- Keeps dust and chips that fall from above out of a linear slide, whose opening is 35 mm wide.
- Rests on two end blocks with their tops in one plane, the datum. Each has two M3 tapped holes; the pattern is 158 mm along the travel by 33.6 mm across.
- A housing wall rises 4.5 mm beyond the holes at one end.
- A table runs underneath, 0.8 mm below the datum. Its two arms pass the cover on either side, 42 mm apart, and carry a flat load plate 5 mm above the datum.
- A 10 N push at mid-length must not make it touch the table.
- Dry indoor use; 1,000 a year.

The cover must span 158 mm with only 0.8 mm to spare below. A flat aluminium strip 1.2 mm thick would sag 2.1 mm under 10 N. I keep that thickness and raise the middle by 1.6 mm over a width of 17 mm. This lifts the section's stiffness about six times, and the sag falls to 0.33 mm.

That section is constant along the length, so it is extruded in 6063, sawn to 165 mm, drilled and anodised. The top of the ridge lies 2.8 mm above the datum, so the load plate passes 2.2 mm over it.

A width of 39 mm overlaps the opening by 2 mm on each side and leaves 1.5 mm to each arm. The ends run 3.5 mm past the holes, 1 mm short of the housing wall. Three shallow grooves run along the ridge.

The part in CadQuery (millimetres):

```python
"""Cover."""

import cadquery as cq

CLEARANCE = {2.5: 2.9, 3: 3.4, 4: 4.5}
LEAD_IN = 0.3  # chamfer along the two outer top edges
RAIL_L = 150
BEARING_BLOCK_T, END_PLATE_T = 9, 7
COVER_W, COVER_T, COVER_OVERHANG = 39, 1.2, 3.5
RIDGE_W, RIDGE_H, RIDGE_SLOPE = 17, 1.6, 0.6
FLUTE_PITCH, FLUTE_W, FLUTE_DEPTH = 3.5, 0.9, 0.35
COVER_SCREW_Y = 16.8
COVER_SCREW_X = (-BEARING_BLOCK_T / 2, RAIL_L + END_PLATE_T / 2)
COVER_L = COVER_SCREW_X[1] - COVER_SCREW_X[0] + 2 * COVER_OVERHANG


def mirrored(half):
    """The whole outline from its +y half."""
    return half + [(-y, z) for y, z in reversed(half)]


def cover_section():
    top, foot = COVER_T + RIDGE_H, RIDGE_W / 2 + RIDGE_SLOPE
    under = COVER_T * 0.75
    half = [
        (RIDGE_W / 2 - under, RIDGE_H),
        (foot - under, 0),
        (COVER_W / 2, 0),
        (COVER_W / 2, COVER_T - LEAD_IN),
        (COVER_W / 2 - LEAD_IN, COVER_T),
        (foot, COVER_T),
        (RIDGE_W / 2, top),
    ]
    flutes = [
        p
        for y in (FLUTE_PITCH, 0, -FLUTE_PITCH)
        for p in ((y + FLUTE_W / 2, top), (y, top - FLUTE_DEPTH), (y - FLUTE_W / 2, top))
    ]
    return half + flutes + mirrored(half)[len(half):]


cover = (
    cq.Workplane("YZ")
    .polyline(cover_section())
    .close()
    .extrude(COVER_L / 2, both=True)
    .copyWorkplane(cq.Workplane("XY", origin=(0, 0, COVER_T + RIDGE_H)))
    .rarray(COVER_L - 2 * COVER_OVERHANG, 2 * COVER_SCREW_Y, 2, 2)
    .hole(CLEARANCE[3])
)

result = cover
```
